Design the finger nut that couples a fibre plug to an adapter with an M8 × 0.75 male thread. Positions are from the plug's nose, with the nut drawn back. The plug's body is 6.0 mm in diameter from 8.9 to 18.6. In front of that is a 7.1 flange with a loose washer whose rear face is at 9.2; behind it a 7.6 collar starts at 18.6. The nut goes on from the rear before the collar is fitted, must then slide 3 mm between washer and collar, and stay captive. A 9.3 rubber boot starts at 18.8, and its edge should be covered when the nut is back. Drawn home, the nut pulls on the washer and carries 100 N. Keep it within 12 mm in diameter for fingers among neighbours. Half a million are made each year.

At this volume I turn the nut from C360 brass bar that is already drawn with a straight knurl, then plate it with nickel. The knurl is 10.8 across with 30 grooves 0.3 deep, and 11.5 mm of it is left for the fingers.

The thread is 4.5 long, six pitches, and countersunk. Its minor diameter of 7.19 passes the 7.1 flange, which then has a 7.3 bore to move in. The inner shoulder lies 8.5 behind the nut's front, 3 mm behind the washer when the nut is back. Behind it a 6.1 bore runs on the 6.0 body for 6.4 mm, which keeps the nut straight. It ends on the 7.6 collar.

A skirt 0.5 long with a 9.5 bore covers the boot's edge. The thinnest loaded wall is 0.5, over the thread: 13.4 mm², so 100 N gives 7.5 MPa.

The part in CadQuery (millimetres):

```python
"""FC nut.

Its front is at z = 0, which lies 3.7 behind the plug's nose when the nut is back, and its rear is toward +z.
"""

import cadquery as cq

EDGE = 0.2
NUT_THREAD = 8
NUT_THREAD_L = 4.5
FC_BODY_L = 18.6
FC_FLANGE_Z = 7.9
FC_FLANGE_L = 1
WASHER_T = 0.3
WASHER_Z = FC_FLANGE_Z + FC_FLANGE_L
NUT_Z, NUT_L, NUT_FRONT_D, NUT_FRONT_L, NUT_STEP_L = 3.7, 15.4, 9, 3.4, 0.5
KNURL_D, KNURL_TEETH, KNURL_DEPTH = 10.8, 30, 0.3
NUT_BORE, NUT_CORE_D, SKIRT_D, NUT_FLOAT = 6.1, 7.3, 9.5, 3
NUT_SHOULDER = WASHER_Z + WASHER_T + NUT_FLOAT - NUT_Z
SKIRT_FLOOR = FC_BODY_L - NUT_Z


def section(*corners):
    """Half section of a round piece, from (diameter, z) corners."""
    return cq.Workplane("XZ").polyline([(d / 2, z) for d, z in corners]).close()


def full(*contour):
    """Half section from the axis out to a contour."""
    return section((0, contour[0][1]), *contour, (0, contour[-1][1]))


body = full(
    (NUT_FRONT_D - 2 * EDGE, 0),
    (NUT_FRONT_D, EDGE),
    (NUT_FRONT_D, NUT_FRONT_L),
    (KNURL_D, NUT_FRONT_L + NUT_STEP_L),
    (KNURL_D, NUT_L),
).revolve(360, (0, 0, 0), (0, 1, 0))

# countersunk coupling thread, room for the body's flange, running bore, and the skirt over the boot
bore = full(
    (NUT_THREAD + EDGE, 0),
    (NUT_THREAD, EDGE / 2),
    (NUT_THREAD, NUT_THREAD_L),
    (NUT_CORE_D, NUT_THREAD_L),
    (NUT_CORE_D, NUT_SHOULDER),
    (NUT_BORE, NUT_SHOULDER),
    (NUT_BORE, SKIRT_FLOOR),
    (SKIRT_D, SKIRT_FLOOR),
    (SKIRT_D, NUT_L),
).revolve(360, (0, 0, 0), (0, 1, 0))

# straight knurl
knurl = (
    cq.Workplane("XY")
    .polarArray(KNURL_D / 2, 0, 360, KNURL_TEETH)
    .polygon(4, 2 * KNURL_DEPTH)
    .extrude(NUT_L)
)

result = body.cut(bore).cut(knurl)
```
